An actuator raises a mower's deck by pushing on a pin held between two cheeks. One cheek is an 8 mm crank lever; the part wanted is the other. It is carried by a cross tube of 25 mm outside diameter, and the pin, 6 mm in diameter, lies 30 mm from the tube's axis. The actuator's eye is 20 mm wide and needs 21 mm between the cheeks. The pin has 38.5 mm between its head and its clip, of which 1.5 mm should stay as end float. The actuator pushes 1,000 N, shared by the cheeks, at up to 37° off square to the line from tube to pin. 600 are needed a year, for outdoor use.

The pin settles the thickness: 38.5 less 1.5, 21 and 8 leaves 8 mm. At half the actuator's force the pin presses on it with 500 / (6 × 8) = 10 MPa, low enough for a joint that moves slowly and seldom.

The outline wraps the tube with 8 mm of metal and tapers to a 12 mm radius round the pin. The tube passes through a 25.3 mm hole, so the lug is threaded on and can be turned into line with the lever before it is welded all round. That weld takes at most 500 N × 30 mm = 15 Nm. The lug is laser cut from S235, and the 6.3 mm pin hole is drilled for a clean bore.

The model, in CadQuery:

```python
"""Fork lug. It is threaded on the cross tube, and makes a fork with the lever."""

import math
import cadquery as cq

LEVER = 117
TUBE_LEVER = 147
CRANK_T = 8
CROSS_D = 25
PIN_HOLE = 6.3

reach = TUBE_LEVER - LEVER
tube_r = CROSS_D / 2 + 8
pin_r = 12

# The straight flanks touch both rounds at this angle
lean = math.asin((pin_r - tube_r) / reach)
c, s = math.cos(lean), math.sin(lean)

# A flat piece that stands in the side view, about y = 0
result = (
    cq.Workplane("XZ")
    .moveTo(tube_r * c, tube_r * s)
    .threePointArc((0, tube_r), (-tube_r * c, tube_r * s))
    .lineTo(-pin_r * c, -reach + pin_r * s)
    .threePointArc((0, -reach - pin_r), (pin_r * c, -reach + pin_r * s))
    .close()
    .moveTo(0, 0)
    .circle((CROSS_D + 0.3) / 2)
    .moveTo(0, -reach)
    .circle(PIN_HOLE / 2)
    .extrude(CRANK_T / 2, both=True)
)
```
